This flange passes a robot joint's torque from its gear to the next link and keeps grease in and dust out. Heights are from the turning seam.

- **Next link:** a neck, 96 mm bore, 0 to 12 mm high, with sixteen radial countersunk M4 holes at 5.6 mm from 11.25°, and a slot for a 3 mm dowel at 0°.
- **Gear ring:** 85 mm across, face at 14 mm, sixteen M4 holes on a 77 mm circle from 0°. M4×25 screws enter from the link's side, heads bearing at 5 mm. Inside 62 mm the gear turns.
- **Motor shaft:** 22 mm nose from 10 mm up, with a 22×28×4 lip seal.
- **Cable tube:** 19 mm, turns with the flange.
- **Housing skirt:** 110 mm bore, standing still. A 2 mm O-ring stands still in it and presses a PTFE channel ring, 3.5 mm wide and 105.5 mm inside, on to the turning flange.

Load: 157 N m, reversing. Three per arm, 3,000 a year.

Both torque paths run through screw circles: sixteen M4 at 38.5 mm radius carry 255 N each, and sixteen radial ones at 48 mm carry 204 N. That suits 6061, turned and drilled in a jig. It is hard anodised, because the PTFE ring slides on it.

The radial threads lie halfway between the axial screws. At 38.5 mm radius the pitch between them is 7.5 mm, which leaves about 1.5 mm of metal beside each counterbore.

The 95.97 mm land fits the neck, and the wider rim stops on the neck's end at 12 mm. The rim is 109.5 mm across, so it turns inside the skirt with 0.25 mm to spare. Its groove is 3.7 mm wide, 0.2 more than the seal ring.

A recess 85 mm across centres the gear ring. In the middle, a 28 mm seat holds the lip seal, and the 19 mm bore below it takes the bonded cable tube.

The part in CadQuery (millimetres):

```python
"""Large output flange."""

import cadquery as cq

FIT = 0.015  # pilots: H7 on g6
PRESS = 0.01  # dowels in their reamed holes
LEAD = 0.5  # lead-in chamfer
EDGE = 0.3  # broken edge
SPLINE_SEAT = 5
FLANGE_FOOT = 0.5
SLIDE_WALL = 0.5
DOWEL = (3, 8)
NECK_PIN_DROP = 2.5
NECK_PIN_IN = 4.5

m, pitch, core, clearance = 4, 0.7, 3.3, 4.5  # M4 screws
bore = 55
neck_r, neck_h, neck_z = 48, 12, 5.6
out_count, neck_screw = 16, 12  # neck and screw circles
flange_top, flange_floor, flange_room = 18, (4, 13.5), 32  # output flange
cord, squeeze, groove = 2, 0.25, 3.7
nose_seal = (14, 4)
spline_z, spline_r, spline_circle, cup_r = 14, 42.5, 38.5, 31
tube_r = 9.5


def outline(*corners):
    """A closed half section from corners (r, z) or (r, z, chamfer)."""
    points = []
    for k, corner in enumerate(corners):
        here = cq.Vector(*corner[:2])
        ways = [cq.Vector(*corners[n % len(corners)][:2]) - here for n in (k - 1, k + 1)]
        points += [here + way.normalized() * corner[2] for way in ways] if corner[2:] else [here]
    return [(round(p.x, 3), round(p.y, 3)) for p in points]


def radial_hole(z, d, thread, core_d, depth):
    """A stepped blind hole with a drill point, run inward from the neck along x."""
    r, core_r = d / 2, core_d / 2
    return (
        cq.Workplane("XZ", origin=(neck_r, 0, z))
        .polyline([(0.2, 0), (0.2, r), (-thread, r), (-thread, core_r),
                   (-depth, core_r), (-depth - 0.6 * core_r, 0)])
        .close()
        .revolve(360, (0, 0), (1, 0))
    )


land, rim = neck_r - FIT, bore - 0.25
low, high = flange_floor
seat, deep = nose_seal
section = outline(
    (tube_r, low, EDGE), (flange_room, low), (flange_room, FLANGE_FOOT, LEAD), (land, FLANGE_FOOT, LEAD), (land, neck_h),
    (rim, neck_h, EDGE), (rim, flange_top, EDGE), (spline_r, flange_top, LEAD), (spline_r, spline_z),
    (cup_r + EDGE, spline_z), (cup_r + EDGE, high), (seat, high, EDGE), (seat, high - deep), (tube_r, high - deep, EDGE),
)
flange = cq.Workplane("XZ").polyline(section).close().revolve(360, (0, 0), (0, 1))

# the hard anodised groove in which the slide ring runs
root = bore - cord + squeeze - SLIDE_WALL
groove_z = (neck_h + flange_top) / 2
flange = flange.cut(
    cq.Workplane("XY", origin=(0, 0, groove_z - groove / 2))
    .circle(bore + 3)
    .circle(root)
    .extrude(groove)
)

# circular spline screws, counterbored from the underside
underside = cq.Workplane(cq.Plane((0, 0, FLANGE_FOOT), (1, 0, 0), (0, 0, -1)))
flange = (
    flange.copyWorkplane(underside)
    .polarArray(spline_circle, 0, 360, out_count)
    .cboreHole(clearance, 2 * m, SPLINE_SEAT - FLANGE_FOOT, depth=spline_z - FLANGE_FOOT)
)

# The radial screws lie between those of the circular spline.
thread = neck_screw - 3
neck_hole = radial_hole(neck_z, m, thread, core, thread + 2.5 * pitch)
for k in range(out_count):
    flange = flange.cut(neck_hole.rotate((0, 0, 0), (0, 0, 1), (k + 0.5) * 360 / out_count))

pin_d = DOWEL[0] - 2 * PRESS
flange = flange.cut(
    radial_hole(neck_h - NECK_PIN_DROP, pin_d, NECK_PIN_IN, round(pin_d - 0.2, 1), NECK_PIN_IN + 1)
)

result = flange
```
